A suction guard surrounds a 100 mm side-milling cutter, 6 wide, on a vertical spindle. The guard is open on top so that the cutter can be changed. Design what closes it.

Take heights from the cutter's mid-plane and the plan from the spindle axis (x forward).
- The guard's rim is at 31. Its outline is a half circle of radius 59 behind, running into straight sides at ±59 and a flat front wall at x = 47; the two front corners have a radius of 8.
- That wall has a mouth 90 wide, open from −10 right up to the rim. In use it must be shut above +10, so that air is drawn in only around the teeth.
- M4 threads wait in the rim at (−60, 20), (38, −63) and (38, 63), in bosses 12 across.
- The spindle's screw head reaches 23.

A workpiece passes close in front, so nothing may stand ahead of x = 47. Hot steel chips strike the inside. 30 a year.

One bent sheet does both jobs: it covers the rim and closes the upper mouth. I use 2 mm DC01, laser-cut, bent once and powder-coated; steel stands the chips.

The flat follows the guard's outline, with three round ears of 14 mm over the bosses and 4.5 mm holes for the screws. It lies at 31, 8 mm above the spindle's screw head.

At the front a lip folds down 23 mm over the outside and ends at +10, leaving a mouth 20 high. It is 89 wide, so it drops into the 90 mm gap with half a millimetre each side. Its outer face is flush with the wall at x = 47.

The sheet is cut back beside the bend, so the fold runs free of the flat's corners. With three screws out, lid and lip lift off together and the way for the cutter is open to the top.

The model, in CadQuery:

```python
"""Guard lid. Its lip shuts the guard's mouth above the cutter, which lifts out once the lid is off.

Here z = 0 is the guard's rim, 31 above the cutter's mid-plane; the heights in GUARD_Z and GUARD_MOUTH count from 90 below that plane.
"""

from math import sqrt
import cadquery as cq

SHEET = 2
BEND_R = 2
GUARD_R = 59
GUARD_FRONT = 47
GUARD_Z = (77, 121)
GUARD_MOUTH = (45, 80, 100)
GUARD_LID_SCREWS = [(-60, 20), (38, -63), (38, 63)]
METRIC = {3: (0.5, 3.4, 6.5, 5.5), 4: (0.7, 4.5, 8, 7), 5: (0.8, 5.5, 10, 8.5), 6: (1, 6.6, 11, 10), 8: (1.25, 9, 15, 13),
          10: (1.5, 11, 18, 16), 12: (1.75, 13.5, 20, 18), 16: (2, 17.5, 25, 24), 20: (2.5, 22, 33, 30)}


def guard_shape(height):
    return (
        cq.Workplane("XY")
        .moveTo(0, -GUARD_R)
        .lineTo(GUARD_FRONT, -GUARD_R)
        .lineTo(GUARD_FRONT, GUARD_R)
        .lineTo(0, GUARD_R)
        .threePointArc((-GUARD_R, 0), (0, -GUARD_R))
        .close()
        .extrude(height)
        .edges("|Z and >X")
        .fillet(8)
    )


def flange(x, width, length, t=SHEET, r=BEND_R):
    """A flange folded square down from the sheet's edge at x; length is over the outside."""
    c = sqrt(0.5)
    return (
        cq.Workplane("XZ")
        .moveTo(x, t)
        .threePointArc((x + (r + t) * c, -r + (r + t) * c), (x + r + t, -r))
        .lineTo(x + r + t, t - length)
        .lineTo(x + r, t - length)
        .lineTo(x + r, -r)
        .threePointArc((x + r * c, -r + r * c), (x, 0))
        .close()
        .extrude(width / 2, both=True)
    )


(half, _, lintel), x = GUARD_MOUTH, GUARD_FRONT - BEND_R - SHEET

ears = cq.Workplane("XY").pushPoints(GUARD_LID_SCREWS).circle(14 / 2).extrude(SHEET)
notch = (
    cq.Workplane("XY")
    .box(GUARD_FRONT + 1 - x, 2 * half + 3, SHEET, centered=(False, True, False))
    .translate((x, 0, 0))
)

lid = (
    guard_shape(SHEET)
    .union(ears)
    .cut(notch)
    .union(flange(x, 2 * half - 1, SHEET + GUARD_Z[1] - lintel))
)

screw_holes = cq.Workplane("XY").pushPoints(GUARD_LID_SCREWS).circle(METRIC[4][1] / 2).extrude(SHEET)

result = lid.cut(screw_holes)
```
